- Hangs a spray nozzle's rod under a drone's motor, through a rubber sleeve that lets the rod give way to crops.
- Datum: centre of the motor's flat underside; angles from the arm's outward direction.
- Two M3 screws at radius 31.5 mm, at 50 and 230 degrees.
- Keep open: 2.5 mm drain holes at radius 33 mm, at 90, 180 and 270 degrees. Keep clear of screw heads, 5.7 mm, at radius 31.5 mm, at 130 and 310 degrees.
- Rubber sleeve: 22.5 mm outside, 15.5 mm bore, lower end 52 mm below the datum. A 7 mm band clamps it.
- The rod's top is 37 mm below the datum and needs free rubber above it.
- Hanging mass about 0.1 kg, 3 g in landings, plus knocks from plants.
- Wet with pesticide.
- 12,000 needed yearly.

The weight is only about 3 N at 3 g, so knocks and the sleeve's grip shape this part. A spigot of about 16 mm stretches the 15.5 mm rubber, and gives the band 16 mm of length to clamp on. It ends 26 mm below the motor, which leaves 11 mm of free rubber above the rod to bend. A shoulder as wide as the sleeve stops it 10 mm down.

The flange is a long hexagon, 3.5 mm thick. It is wide at the spigot and narrows to the two screws, so it passes between the drain holes and the other screw heads. Bosses 8 mm high under the screws, joined by a rib, stiffen it against sideways knocks.

Glass-filled nylon is moulded upright in a plain two-part mould. The middle is cored right through, which keeps the spigot's wall near 3 mm.

The part in CadQuery (millimetres):

```python
"""Rod mount."""

import math
import cadquery as cq

Z = cq.Vector(0, 0, 1)


def slope(degrees):
    return math.tan(math.radians(degrees))


DRAFT = 1
COVER_TURN = 50
COVER_PITCH_R = 31.5
COVER_SCREWS = [(COVER_PITCH_R, 0), (-COVER_PITCH_R, 0)]
MOUNT_T, MOUNT_BOSS, MOUNT_SHOULDER, MOUNT_L = 3.5, 8, 10, 26
MOUNT_CORE = [(0, 0), (8.2, 0), (8, -4.5), (5.4, -8), (5, -MOUNT_L), (0, -MOUNT_L)]
DAMPER_D = 22.5
ROD_D = 15.875


def turned(profile):
    """Revolves (radius, height) corners about the z axis."""
    return cq.Workplane("XZ").polyline(profile).close().revolve(360, (0, 0, 0), (0, 1, 0))


def inset(corners, by):
    """An anticlockwise outline, moved inward."""
    moved = []
    for a, b, c in zip(corners[-1:] + corners[:-1], corners, corners[1:] + corners[:1]):
        n, m = (Z.cross(cq.Vector(q) - cq.Vector(p)).normalized() for p, q in ((a, b), (b, c)))
        moved.append((cq.Vector(b) + (n + m) * (by / (1 + n.dot(m)))).toTuple()[:2])
    return moved


def outline(corners, radius):
    return cq.Sketch().polygon(corners + corners[:1]).vertices().fillet(radius)


def roots(part, z):
    """The edges where ribs and bosses stand on the flat faces at a height."""
    return [edge for face in part.faces("|Z").vals() if abs(face.Center().z - z) < 0.01
            for wire in face.innerWires() for edge in wire.Edges()]


def make_rod_mount():
    end, r = COVER_PITCH_R + 7, ROD_D / 2
    flange = [(end, -5), (end, 5), (0, 21), (-end, 5), (-end, -5), (0, -21)]
    mount = (
        cq.Workplane("XY")
        .placeSketch(
            outline(flange, 4),
            outline(inset(flange, MOUNT_T * slope(3)), 4).moved(cq.Location(cq.Vector(0, 0, -MOUNT_T))),
        )
        .loft(ruled=True)
    )
    hub = turned([(0, 0), (DAMPER_D / 2 + 0.2, 0), (DAMPER_D / 2, -MOUNT_SHOULDER), (r + 0.2, -MOUNT_SHOULDER), (r, 1 - MOUNT_L), (r - 0.8, -MOUNT_L),
                  (0, -MOUNT_L)])

    rib_h = MOUNT_BOSS - 2
    narrowing = 2 * rib_h * slope(DRAFT)
    rib = (
        cq.Workplane("XY", origin=(0, 0, -1))
        .rect(2 * COVER_PITCH_R, 2.4)
        .workplane(offset=-rib_h)
        .rect(2 * COVER_PITCH_R - narrowing, 2.4 - narrowing)
        .loft(ruled=True)
    )
    mount = mount.union(hub).union(rib)

    boss = turned([(0, 0), (4, 0), (4 - MOUNT_BOSS * slope(2), -MOUNT_BOSS), (0, -MOUNT_BOSS)])
    for x, y in COVER_SCREWS:
        mount = mount.union(boss.translate((x, y, 0)))
    mount = mount.newObject(roots(mount, -MOUNT_T)).fillet(1.5)

    mount = mount.cut(cq.Workplane("XY").pushPoints(COVER_SCREWS).circle(3.4 / 2).extrude(-MOUNT_BOSS))
    mount = mount.cut(turned(MOUNT_CORE))
    mount = mount.newObject(roots(mount, -MOUNT_SHOULDER)).fillet(0.6)
    return mount.rotate((0, 0, 0), (0, 0, 1), COVER_TURN)


result = make_rod_mount()
```
